- Carries one mains phase, 26.5 A, from a filter board down to the power board below it in a motor drive.
- Measure from the lower board's top face and from the axis of the upper joint's screw.
- Upper joint: the flat end of a copper bush, 8 mm outside and 4.3 mm inside, faces down at 36.7 mm. An M4 screw comes through it from above and needs a thread below.
- Lower joint: three plated holes of 2.5 mm, 3.5 mm apart, in a row 7.5 mm to one side of the screw's axis. The board is 1.6 mm thick.
- After soldering, a plastic tray is lowered over the part. Its window is 18 x 14 mm, centred on the screw, and stops at 31.4 to 33.4 mm.
- Identical live neighbours stand at 17.5 mm pitch along the row of holes; keep 5 mm of air.
- 120,000 a year.

The screw sits 7.5 mm beside the solder holes and 36.7 mm above the board, so an L of strip does the job. Copper, 12 x 1 mm, carries 26.5 / 12 = 2.2 A/mm². It leaves 5.5 mm to the next link and passes the tray's window.

Three pins, each 2 x 1 mm, enter the board. They are the narrowest section, at 26.5 / 6 = 4.4 A/mm², but only for their short length. Their diagonal of 2.24 mm fits the 2.5 mm holes, and at 3.4 mm long they stand 1.8 mm out below for solder.

One millimetre of copper holds too little thread for M4. I pierce a 5.4 mm hole for a clinch nut on the underside, where the screw draws it in and the bush meets flat copper.

Blanked in a compound die and bent once, to an inside radius of 1 mm, the link is then tinned for soldering and for the bolted joint.

The part in CadQuery (millimetres):

```python
"""Mains link."""

import cadquery as cq

BOARD = 1.6
CLINCH_NUTS = {3: (4.2, 6.3, 1.5), 4: (5.4, 7.9, 2), 5: (6.4, 8.7, 2)}  # hole, body and height; each sits behind its sheet, so that its screw draws it in
SINK_TOP = 71.4
MODULE = (45, 107.5, 17)
PASTE = 0.1
MODULE_Z = SINK_TOP + PASTE
POWER_Z = MODULE_Z + MODULE[2]
POWER_TOP = POWER_Z + BOARD
FILTER_TOP = 129
FILTER_Z = FILTER_TOP - BOARD
BUSH_Z = FILTER_Z - 0.6
MAINS_LINK, MAINS_LINK_WIDTH, MAINS_LINK_LEG, MAINS_LINK_PIN, MAINS_LINK_PINS, CLINCH_HOLE = 1, 12, -7.5, 2, (-3.5, 0, 3.5), CLINCH_NUTS[4][0]
SOLDER_PIN = 3.4

top = BUSH_Z - POWER_TOP
outer = MAINS_LINK_LEG - MAINS_LINK / 2
inner = MAINS_LINK_LEG + MAINS_LINK / 2
inner_radius = MAINS_LINK
outer_radius = inner_radius + MAINS_LINK

strip = (
    cq.Workplane("XZ")
    .moveTo(MAINS_LINK_WIDTH / 2, top)
    .lineTo(outer + outer_radius, top)
    .tangentArcPoint((-outer_radius, -outer_radius))
    .lineTo(outer, 0)
    .lineTo(inner, 0)
    .lineTo(inner, top - MAINS_LINK - inner_radius)
    .tangentArcPoint((inner_radius, inner_radius))
    .lineTo(MAINS_LINK_WIDTH / 2, top - MAINS_LINK)
    .close()
    .extrude(MAINS_LINK_WIDTH / 2, both=True)
)

pins = (
    cq.Workplane("XY")
    .pushPoints([(MAINS_LINK_LEG, y) for y in MAINS_LINK_PINS])
    .rect(MAINS_LINK, MAINS_LINK_PIN)
    .extrude(-SOLDER_PIN)
)

result = (
    strip.union(pins)
    .faces(">Z")
    .workplane(origin=(0, 0, top))
    .hole(CLINCH_HOLE, MAINS_LINK)  # for a clinch nut M4
)
```
